Please design the holder for a slide's stroke-setting bolt, M12 × 1.5, which is turned by key and locked by a nut 17 across flats on the front.

Heights are from the slide's base, and distances outward from the floor of the seat in the body's side. The bolt's axis runs lengthwise, 34 up and 14.5 out. The seat is a pocket 13.1 long, 1.5 deep and 28 high, with M6 threads at 6.5 and 20.5 up in its middle. From 29.5 up, the moving table's edge passes 1.5 out, and it may not touch. The base stands on a flat plate. Outward there is room to 30.

When the table strikes, the bolt pushes forward with up to 1.2 kN. One per slide, 4,000 a year, in oil mist.

The bolt sits above the body, so the bracket is a short upright post. It is milled from 6061-T6 flat bar and anodised.

It is 13 mm thick to fit the pocket, whose front flank takes the push. The same 13 mm gives the M12 thread slightly more than its own diameter in length. At 23.5 mm deep it leaves 3 mm of wall outside the thread.

Above 27 mm the inner face steps back 2.5 mm, which keeps it about 1 mm from the passing table. A 3.5 mm radius eases the corner. The foot ends 0.3 mm above the base, so the bracket never lifts the slide off its plate.

The screw heads are sunk 10.5 mm. The upper recess makes the weak section: 1.2 kN × 13.5 mm = 16.2 N m on about 458 mm³ is 35 MPa in bending, far below the alloy's yield.

The model, in CadQuery:

```python
"""Adjuster bracket. Its upper part is set back to clear the table."""

import cadquery as cq

LEAD_IN = 0.3
CLEARANCE = {3: 3.4, 5: 5.5, 6: 6.6}
PORT_SIDE = 38
BORE_Z = 13.5
BRACKET_T = 13
BRACKET_W = 23.5
BRACKET_SEAT = 1.5
BRACKET_FOOT, BRACKET_TOP, BRACKET_STEP_Z, BRACKET_STEP, BRACKET_STEP_R = 0.3, 44.5, 27, 2.5, 3.5
BRACKET_SCREW_PITCH = 14
BRACKET_HEAD_DEPTH = 10.5
SIDE_SCREW, SIDE_HEAD_D = 6, 10.5
BOLT_Y = 51
BOLT_Z = 34
BOLT_D = 12
SIDES = (-1, 1)
BRACKET_Y = PORT_SIDE - BRACKET_SEAT
BRACKET_SCREW_ZS = [BORE_Z + s * BRACKET_SCREW_PITCH / 2 for s in SIDES]

step = (
    cq.Workplane("XY", origin=(0, BRACKET_STEP - BRACKET_W, BRACKET_STEP_Z))
    .box(BRACKET_T, BRACKET_W, BRACKET_TOP, centered=False)
    .edges("|X")
    .fillet(BRACKET_STEP_R)
)

bracket = (
    cq.Workplane("XY", origin=(0, 0, BRACKET_FOOT))
    .box(BRACKET_T, BRACKET_W, BRACKET_TOP - BRACKET_FOOT, centered=False)
    .cut(step)
)

# side screws, with their heads sunk in the far face
bracket = (
    bracket.copyWorkplane(cq.Workplane("ZX", origin=(BRACKET_T / 2, BRACKET_W, 0)))
    .pushPoints([(z, 0) for z in BRACKET_SCREW_ZS])
    .cboreHole(CLEARANCE[SIDE_SCREW], SIDE_HEAD_D, BRACKET_HEAD_DEPTH)
    .faces(">Y")
    .edges("%CIRCLE")
    .chamfer(LEAD_IN)
)

# bolt hole, with a lead-in at both ends
bracket = (
    bracket.copyWorkplane(cq.Workplane("YZ", origin=(BRACKET_T, 0, 0)))
    .pushPoints([(BOLT_Y - BRACKET_Y, BOLT_Z)])
    .hole(BOLT_D)
    .faces("<X or >X")
    .edges(cq.selectors.RadiusNthSelector(-1))
    .chamfer(LEAD_IN)
)

result = bracket
```
